- Closes a floor scrubber's deck from below, and carries its front roller, squeegee hinge and water outlets.
- Datum: joint plane with the deck casting, midway between the brush axes; y rearward, z up.
- Casting: rim with corners at (±85, −131), (±209, −107), (±208, 42), rounded 60, 100 and 24; screws at (±40, −108), (±160, −78), (±194, 22), (±62, 62).
- Brush hubs, 64 across, pass through at (±112, 0); the brush discs turn with their tops at z −16.
- Rubber splash covers, 106 across, bear on the floor from above, round the hubs.
- Front roller, 38 × 15, on a 5 mm pin at y −103, z −37; up to 304 N when the machine is tipped onto it.
- Squeegee lever, 42 across its ears, on a 5 mm pin at y 38, z −32; it may drop 2° and no more.
- Suction pipe, 25 across, rises behind the pan at (0, 75) and swings with the lever.
- Two M6 water elbows at (±64, −36), seated at z −5; a tee's lug at (0, −46), z −1.
- Screwdriver access at (±68, −108), (±100, −66), (±110, 68).
- Spray and detergent; 3,000 a year.

Spray, detergent and knocks at the rim point to glass-filled nylon, moulded in one piece. The floor is 2.5 mm thick with its underside at z −13, which leaves 3 mm over the turning discs. The side wall is 3 mm.

Roller and lever hang between pairs of 3.5 mm lugs. Draft leaves 3.1 mm at the roller's pin, which at 304 N presses on them with 304 / (2 × 5 × 3.1) = 9.8 MPa. The gaps are at least 16.6 and 42.8 mm, so both neighbours swing freely. Moulding the cross holes would need slides; I drill them in a jig, which also keeps each pair in line. The outlets' M6 threads are tapped there too.

A short rib ahead of the hinge stops the lever's nose at 2° of drop. The hubs get 72 mm openings, 4 mm clear all round. Hollow towers take the casting's screws, and 9 mm holes let a driver reach those higher up.

The model, in build123d:

```python
"""Bottom pan. Here z counts up from the ground under the machine; the joint plane with the casting lies at z = 78 (SPLIT_Z)."""

import math
from build123d import *

WALL = 2.5
DRAFT, PIN_DRAFT = 0.75, 0.6
ROOT_R = 0.8
CLEAR = 4.3
SMALL_BOSS = 6
SMALL_PILOT = 2.3
WELL_BORE, WELL_WALL, SEAT = 8.6, 2.2, 2.5  # hollow screw towers and their floor
BRUSH_X = 112
HUB_R = 32
PAN_Z = 65
SPLIT_Z = 78
NOSE_Y = -131
RIM_FRONT = [(85, NOSE_Y, 60), (209, -107, 100), (208, 42, 24)]
RIM_DRAFT = 4
NOSE_SCREW = (68, -108)
HOOD_SCREWS = [(100, -66, 132), (110, 68, 162)]  # x, y, and a height in the casting that isn't used here
PAN_SCREWS, DRIVER_WAY = [(40, -108), (160, -78), (194, 22), (62, 62)], 9
NOZZLE = (64, -36)
TEE_LUG = (10, 2)
TUBE_Z = 79
ROLLER_W = 15
FRONT_ROLLER = (-103, 41)
LUG_T = 3.5
SQ_TOP = 56
SHEET = 3
LIFT_AT, LIFT_RANGE, LEVER_EAR_X, LEVER_NOSE = (38, 46), (-2, 5), 21, 14
CUT, KEEP = Mode.SUBTRACT, Mode.INTERSECT
SIDES = (-1, 1)


def sin(a):
    return math.sin(math.radians(a))


def tan(a):
    return math.tan(math.radians(a))


def both(half):
    """The whole outline from its right half."""
    return [*half, *[(-p[0], *p[1:]) for p in reversed(half) if p[0]]]


def pairs(points):
    """Each point on the left and on the right."""
    return [(s * p[0], *p[1:]) for p in points for s in SIDES]


def rect(u0, u1, v0, v1, r=0):
    return [(u0, v0, r), (u1, v0, r), (u1, v1, r), (u0, v1, r)]


def spot(axis, u, v, h):
    """A point at h along the axis; (u, v) are (y, z), (x, z) or (x, y)."""
    return Vector({"x": (h, u, v), "y": (u, h, v), "z": (u, v, h)}[axis])


def outline(corners, axis="z", h=0, inset=0):
    """A sketch across the axis from corners (u, v) or (u, v, radius), moved inward by inset."""
    pts = [Vector(c[0], c[1]) for c in corners]
    hand = math.copysign(1, sum(a.cross(b).Z for a, b in zip(pts, pts[1:] + pts[:1])))
    turns = []
    for k, c in enumerate(corners):
        a, b = (pts[k] - pts[k - 1]).normalized(), (pts[(k + 1) % len(pts)] - pts[k]).normalized()
        p = pts[k] + Vector(-a.Y - b.Y, a.X + b.X) * (hand * inset / (1 + a.dot(b)))
        bend = math.atan2(a.cross(b).Z * hand, a.dot(b))
        r = max(c[2] - math.copysign(1, bend) * inset, 0.4) if len(c) > 2 and c[2] else 0
        run = r * math.tan(abs(bend) / 2)
        arc = [p - a * run, p + (b - a).normalized() * (r / math.cos(bend / 2) - r), p + b * run] if r else [p]
        turns.append([spot(axis, q.X, q.Y, h) for q in arc])
    edges = []
    for here, there in zip(turns, turns[1:] + turns[:1]):
        if len(here) == 3:
            edges.append(Edge.make_three_point_arc(*here))
        if (there[0] - here[-1]).length > 1e-6:
            edges.append(Edge.make_line(here[-1], there[0]))
    return Face(Wire(edges))


def drafted(corners, a, b, draft, axis, inset):
    """An outline extruded from a to b, narrowing toward b by the draft."""
    if draft < 0:
        a, b, inset = b, a, inset + abs(b - a) * tan(draft)
    plane = Plane(spot(axis, 0, 0, a), x_dir=spot(axis, 1, 0, 0), z_dir=spot(axis, 0, 0, b - a))
    flip = plane.y_dir.dot(spot(axis, 0, 1, 0))
    corners = [(u, flip * v, *r) for u, v, *r in corners]
    sketch = outline(corners, inset=inset)
    if sketch.normal_at().Z < 0:
        sketch = outline(corners[::-1], inset=inset)
    way = Vector(0, 0, abs(b - a))
    return plane * (Solid.extrude_taper(sketch, way, abs(draft)) if draft else Solid.extrude(sketch, way))


def pads(outlines, a, b, draft=0, axis="z", inset=0, mode=Mode.ADD):
    add([drafted(corners, a, b, draft, axis, inset) for corners in outlines], mode=mode)


def pad(corners, *sizes, **named):
    pads([corners], *sizes, **named)


def bosses(points, d, a, b, draft=0, axis="z", mode=Mode.ADD):
    """Round bosses from a to b, d across at a; they narrow toward b by the draft."""
    planes = [Plane(spot(axis, p[0], p[1], a), z_dir=spot(axis, 0, 0, b - a)) for p in points]
    tip = d / 2 - abs(b - a) * tan(draft)
    add([Solid.make_cone(d / 2, tip, abs(b - a), p) if draft else Solid.make_cylinder(d / 2, abs(b - a), p) for p in planes], mode=mode)


def holes(points, d, a, b, draft=0, axis="z"):
    bosses(points, d, a, b, draft, axis, CUT)


def cored(points, d, mouth, floor, axis="z", mode=CUT):
    """Holes formed by core pins, d across where a screw's grip is half done."""
    bosses(points, d + 2 * min(abs(floor - mouth) / 2, 5) * tan(PIN_DRAFT), mouth, floor, PIN_DRAFT, axis, mode)


def strip(a, b, width):
    """The outline of a straight band from a to b."""
    side = (Vector(*b) - Vector(*a)).normalized().rotate(Axis.Z, 90) * width / 2
    return [(p[0] + s * side.X, p[1] + s * side.Y) for p, s in ((a, -1), (b, -1), (b, 1), (a, 1))]


def ribs(lines, t, a, b, draft=DRAFT, axis="z", mode=Mode.ADD):
    """Straight ribs, t thick at their root a."""
    pads([strip(*line, t) for line in lines], a, b, draft, axis, mode=mode)


def tower_bores(points, seat, mouth, axis="z", bore=WELL_BORE, clear=CLEAR, mode=CUT):
    """Cores screw towers out from their mouth; the screw leaves at the seat."""
    way = math.copysign(1, mouth - seat)
    bosses(points, bore, seat + way * SEAT, mouth, -DRAFT, axis, mode)
    bosses(points, clear, seat, seat + way * SEAT, 0, axis, mode)


def towers(points, seat, root, axis="z"):
    bosses(points, WELL_BORE + 2 * WELL_WALL, seat, root, -DRAFT, axis)


def inside_corners(builder):
    """The edges at which two faces meet in a sharp inside corner."""
    normals = {}
    for face in builder.faces():
        for edge in face.edges():
            if edge.length > 0.01:
                normals.setdefault(edge, []).append(face.normal_at(edge @ 0.5))
    return ShapeList(e for e, n in normals.items() if len(n) == 2 and n[0].cross(n[1]).dot(e % 0.5) < -0.5)


PAN = both([*RIM_FRONT, (160, 82, 14), (46, 82, 8), (30, 55, 8)])
BRUSHES = pairs([(BRUSH_X, 0)])
TEE_SCREW, TEE_SEAT = (0, NOZZLE[1] - TEE_LUG[0]), TUBE_Z - TEE_LUG[1]
LEVER_TOP = SQ_TOP + SHEET
drilled = True

lift_lug, roller_lug = LEVER_EAR_X + 0.4, ROLLER_W / 2 + 0.8
drop_stop = LEVER_TOP + (LIFT_AT[0] - LEVER_NOSE) * sin(-LIFT_RANGE[0])
with BuildPart() as pan:
    pad(PAN, SPLIT_Z, PAN_Z, RIM_DRAFT, inset=-1.5)
    fillet(pan.edges().group_by(Axis.Z)[0], 5)
    with BuildPart(mode=CUT) as room:
        pad(PAN, SPLIT_Z, PAN_Z + WALL, RIM_DRAFT, inset=1.5)
        fillet(room.edges().group_by(Axis.Z)[0], 2.5)
    # Lugs for the front roller; the squeegee's lugs and stop
    for (y, z), x in ((FRONT_ROLLER, roller_lug), (LIFT_AT, lift_lug)):
        for s in SIDES:
            with BuildPart():
                pad(rect(*sorted((s * x, s * (x + LUG_T))), y - 14, y + 14), PAN_Z, z - 8, 0.5)
                pad([(y - 12, PAN_Z), (y - 6, z - 7, 6), (y + 6, z - 7, 6), (y + 12, PAN_Z)], -40, 40, axis="x", mode=KEEP)
    ribs([((-10, LEVER_NOSE), (10, LEVER_NOSE))], 2.4, PAN_Z, drop_stop)
    towers(pairs(PAN_SCREWS), SPLIT_Z, PAN_Z + 1)
    bosses(pairs([NOZZLE]), 12.4, PAN_Z + 1, TUBE_Z - 6, DRAFT)
    bosses([TEE_SCREW], SMALL_BOSS, TEE_SEAT, PAN_Z + 1, -DRAFT)
    fillet(inside_corners(pan), ROOT_R)
    ribs([((s * 24, -8), (s * 24, 54.5)) for s in SIDES], 2, PAN_Z + 1, SPLIT_Z - 3)
    tower_bores(pairs(PAN_SCREWS), SPLIT_Z, PAN_Z - 1)
    cored([TEE_SCREW], SMALL_PILOT, TEE_SEAT, PAN_Z + WALL)
    holes(pairs([NOSE_SCREW, *HOOD_SCREWS]), DRIVER_WAY, PAN_Z, PAN_Z + WALL)  # ways for the driver
    holes(BRUSHES, 2 * HUB_R + 8, PAN_Z, PAN_Z + WALL)
    holes(pairs([NOZZLE]), 6 if drilled else 4.6, TUBE_Z, PAN_Z, 0 if drilled else PIN_DRAFT)
    if drilled:
        holes([FRONT_ROLLER, LIFT_AT], 5.1, -30, 30, axis="x")

result = pan.part
```
